The forearm of a small robot arm runs from the elbow to a short wrist tube, 44 mm across with a 2 mm wall, that leaves it at a right angle. The two centrelines cross 352 mm from the elbow's axis. At the elbow, a round aluminium case of 112 mm has a 44.4 mm socket whose floor is 44 mm from the axis. Both joints are welded. The arm normally puts 20 N m on the elbow end, and 100 N m if the drive stalls at its peak. Cables run outside. Two a year are needed, for use in sand and dust, and the forearm's weight counts against what the arm can lift.

The wrist tube fixes the size: a mitre only closes all round if both tubes have the same section. So this is a 44 × 2 mm tube as well, in 6061, which welds to case and wrist.

It is strong enough with much to spare. The section modulus is 2,650 mm³, so the stalled drive's 100 N m gives 38 MPa, below what 6061 still bears where welding has softened it.

It needs two saw cuts. The elbow end is square and stands on the socket's floor, 12 mm deep in the case, which sets the length before welding. The other end is cut at 45° through the crossing point, 308 mm along the centreline. Two equal mitres make the right angle without a separate corner piece.

CAD program (CadQuery, mm):

```python
"""Forearm tube. z = 0 is its square end, on the socket's floor 44 mm from the elbow's axis; the mitre's short side is toward +x."""

import cadquery as cq

FOREARM_L = 352
FORE_TUBE = (44, 2)
ELBOW_SOCKET_R = 44


def tube(d, wall, length):
    return cq.Workplane("XY").circle(d / 2).circle(d / 2 - wall).extrude(length)


length = FOREARM_L - ELBOW_SOCKET_R
d = FORE_TUBE[0]

waste = (
    cq.Workplane("XZ")
    .polyline([(-d, length + d), (d, length - d), (d, length + d)])
    .close()
    .extrude(d, both=True)
)

mitred = tube(*FORE_TUBE, length + d).cut(waste)

result = mitred
```
